The electronics of an unmanned aircraft lie under a large opening in the top of its pod, which needs a removable cover flush with the 1.5 mm shell. The opening is 476 mm long and reaches down both flanks; its lower edge slopes from 82 mm above the shell seam at the rear to 48 mm at the front. Six M2 inserts sit in bosses whose tops are 1.8 mm under the outside. From the rear end they are at 23 and 467 mm on the centre line, at 190 mm and 106 mm out, and at 330 mm and 95 mm out. A foam seal runs inside the edge. On each flank, 49 mm from the rear, a latch tab bonded inside the cover takes two M3 screws. At 160 km/h the air sucks on it with about 110 N. Rain must stay out. Plan for 24 a year.

A cover this long has to follow the pod's double curve exactly, or its edge will show and its seal will leak. I form it from 2.5 mm polycarbonate sheet in a hollow tool, which gives the outside the true shape, then trim and rout the edge and paint it. The sheet stretches to about 1.6 times its area in the tool, so it ends near 1.5 mm on average. Sheet of 1.5 mm would end near 0.9 mm, and the screws would then draw the cover about 0.9 mm below the shell before it met the bosses. Even at 1.5 mm they draw it 0.3 mm below, as the bosses lie 1.8 mm under the outside, and further wherever the tool has left the sheet thinner than that. So the cover as drawn isn't quite flush at its M2 screws: a 6 mm plastic washer must be glued inside it round each of their holes, to make the wall there up to 1.8 mm.

It stands 0.7 mm back from the opening all round, which leaves room for paint and trimming, and its corners are rounded, but for the four at the ends of the lower edges, which are cut sharp.

The suction spreads over six M2 and four M3 screws, about 11 N each, so strength isn't the question. The screws along the flanks keep the long edges down on the seal. The M2 holes are 2.2 mm with 4 mm countersinks, so the heads lie flush. The bosses stop the cover before the screws can crush the foam.

The lower edge follows the sloping sill, and the cover reaches far enough down each flank for the latch tabs to be glued inside it.

The model, in FreeCAD:

```python
"""Main hatch. x runs forward, y to the left and z up; the opening's rear end lies at x = 390, the shell seam at z = 385."""

import math

import FreeCAD as App
import Part
from FreeCAD import Vector

SEAM_Z = 385  # where the two shells meet
POD_WALL = 1.5
POD_DRAFT = 0.035
POD = [(-350, 69, 323, 492, 2.0, 2.0, 460, 45), (-190, 97, 295, 514, 2.3, 2.3, 492, 68), (0, 116, 274, 530, 2.6, 2.6, 521, 90),
       (200, 124, 262, 543, 2.8, 2.7, 543, 98), (400, 124, 261, 545, 2.8, 2.7, 545, 98), (600, 115, 270, 529, 2.7, 2.6, 529, 90),
       (780, 98, 286, 507, 2.5, 2.5, 507, 75), (930, 76, 305, 483, 2.3, 2.3, 483, 60), (1010, 69, 316, 466, 2.1, 2.1, 466, 55),
       (1075, 66, 319, 451, 2.0, 2.0, 451, 50)]
POD_STEP = 57
NOSE_SEAM = 937
NOSE_X = POD[-1][0]
HATCH_GAP, HATCH_R = 0.7, 6
MAIN_HATCH = [(404, 34), (390, 84), (402, 104), (434, 136), (790, 104), (848, 68), (866, 24)]
MAIN_SILL = ((418, 467), (826, 433))  # x, z of the main hatch's lower edge
HATCH_SCREW_IN = 9
HATCH_SCREWS = [(MAIN_HATCH[0][0] + HATCH_SCREW_IN, 0), (580, 105.6), (720, 95), (MAIN_HATCH[-1][0] - HATCH_SCREW_IN, 0)]
FORE = Vector(1, 0, 0)


def sin(angle):
    return math.sin(math.radians(angle))


def cos(angle):
    return math.cos(math.radians(angle))


def pod_row(x):
    """The pod's sizes at x, on a fair curve through its rows."""
    k = min(max(sum(x >= row[0] for row in POD) - 1, 0), len(POD) - 2)
    span = POD[k + 1][0] - POD[k][0]
    t = (x - POD[k][0]) / span

    def slope(i, column):
        (x0, a), (x1, b), (x2, c) = ((row[0], row[column]) for row in POD[min(max(i - 1, 0), len(POD) - 3):][:3])
        return (b - a) / (x1 - x0) + ((c - b) / (x2 - x1) - (b - a) / (x1 - x0)) / (x2 - x0) * (2 * POD[i][0] - x0 - x1)

    return [(1 + 2 * t) * (1 - t) ** 2 * POD[k][c] + t * (1 - t) ** 2 * span * slope(k, c) + t * t * (3 - 2 * t) * POD[k + 1][c]
            + t * t * (t - 1) * span * slope(k + 1, c) for c in range(1, len(POD[0]))]


def pod_skin(x, angle):
    """The outside at x, at an angle of 0 to 180 from the left seam, above it."""
    half, _, top, above, _, shoulder, spine = pod_row(x)

    def reach(width, height, fullness):
        return (abs(cos(angle) / width) ** fullness + abs(sin(angle) / height) ** fullness) ** (-1 / fullness)

    rise = max(top - shoulder, 0)
    body, hump = reach(half, top - rise - SEAM_Z, above), reach(spine, top - SEAM_Z, above + rise / 35)
    r = (body + hump + math.hypot(body - hump, 0.2 * rise)) / 2
    draft = POD_DRAFT * min(max((NOSE_X - x) / (NOSE_X - NOSE_SEAM), 0), 1)
    return Vector(x, r * cos(angle) * (1 - draft * r * sin(angle) / half), SEAM_Z + r * sin(angle))


def pod_normal(x, angle):
    along = pod_skin(x + 0.5, angle) - pod_skin(x - 0.5, angle)
    across = pod_skin(x, min(angle + 0.5, 180)) - pod_skin(x, max(angle - 0.5, 0))
    return across.cross(along).normalize()


def pod_point(x, angle, depth=0):
    """As pod_skin, so deep under the outside."""
    at = pod_skin(x, angle)
    if depth:
        n = pod_normal(x, angle)
        at = at - Vector(0, n.y, n.z) * (depth / (n.y ** 2 + n.z ** 2))
    return Vector(x, at.y, SEAM_Z) if angle in (0, 180) else at


def pod_angle(x, y):
    low, high = 0, 180
    for _ in range(20):
        angle = (low + high) / 2
        low, high = (angle, high) if pod_point(x, angle).y > y else (low, angle)
    return angle


def pod_place(x, y):
    """On the outside, its z pointing out."""
    angle = pod_angle(x, y)
    normal = pod_normal(x, angle)
    x_dir = normal.cross(FORE)
    return App.Placement(pod_skin(x, angle), App.Rotation(x_dir, normal.cross(x_dir), normal, "ZXY"))


def pod_arch(x, depth, past=0):
    points = [pod_point(x, 4.5 * k, depth) for k in range(41)]
    for k in (0, -1):
        points[k] = points[k] + Vector(0, math.copysign(POD_DRAFT * past, points[k].y), -past)
    curve = Part.BSplineCurve()
    curve.interpolate(Points=points, Parameters=[float(k) for k in range(41)])
    return Part.Wire([curve.toShape(), Part.makeLine(points[-1], points[0])])


def pod_stations(start, end):
    stations = range(POD[0][0], NOSE_X + 1, POD_STEP)
    return [x for x in stations if start - 1.6 * POD_STEP < x < end + 1.6 * POD_STEP]


def pod_half(depth, start, end, past=0):
    """The solid upper half, reaching beyond start and end, and so far past the seam."""
    arches = [pod_arch(x, depth, past) for x in pod_stations(start, end)]
    return Part.makeLoft(arches, True, False, False, 8)


def prism(half, gap):
    """What lies so far inside the edge of an opening."""
    points = [Vector(x, -y, SEAM_Z + 10) for x, y in half] + [Vector(x, y, SEAM_Z + 10) for x, y in half[::-1]]
    plan = Part.Face(Part.makePolygon(points + points[:1])).makeOffset2D(-gap, 2)
    solid = plan.extrude(Vector(0, 0, 200))
    corners = [e for e in solid.Edges if e.BoundBox.ZLength > 100]
    return solid.makeFillet(HATCH_R - gap, corners)


def sill():
    """The plane of the main hatch's lower edge."""
    (x0, z0), (x1, z1) = MAIN_SILL
    tilt = math.degrees(math.atan2(z0 - z1, x1 - x0))
    return App.Placement(Vector(x0, 0, z0), App.Rotation(Vector(0, 1, 0), tilt))


def hatch_screw_places():
    return [pod_place(x, at) for x, y in HATCH_SCREWS for at in sorted({-y, y})]


HATCH_SINK = (2.2, 4)  # hole and countersink for DIN 965 M2


def countersinks():
    hole, sink = HATCH_SINK
    circles = [Part.Wire(Part.makeCircle(sink / 2 + z, Vector(0, 0, z))) for z in (-1.1, -0.5, 0.5)]
    cone = Part.makeLoft(circles, True, False, False, 8)
    rod = Part.makeCylinder(hole / 2, 6, Vector(0, 0, -5))
    return [tool.transformed(place.toMatrix()) for place in hatch_screw_places() for tool in (cone, rod)]


start, end = MAIN_HATCH[1][0] - 5, MAIN_HATCH[-1][0] + 5
above_sill = Part.makeBox(600, 400, 200, Vector(-100, -200, HATCH_GAP)).transformed(sill().toMatrix())

hatch = pod_half(0, start, end).common(prism(MAIN_HATCH, HATCH_GAP))
hatch = hatch.cut(pod_half(POD_WALL, start, end, 1))
hatch = hatch.cut(countersinks())
hatch = hatch.common(above_sill)

result = hatch
Part.show(result)
```
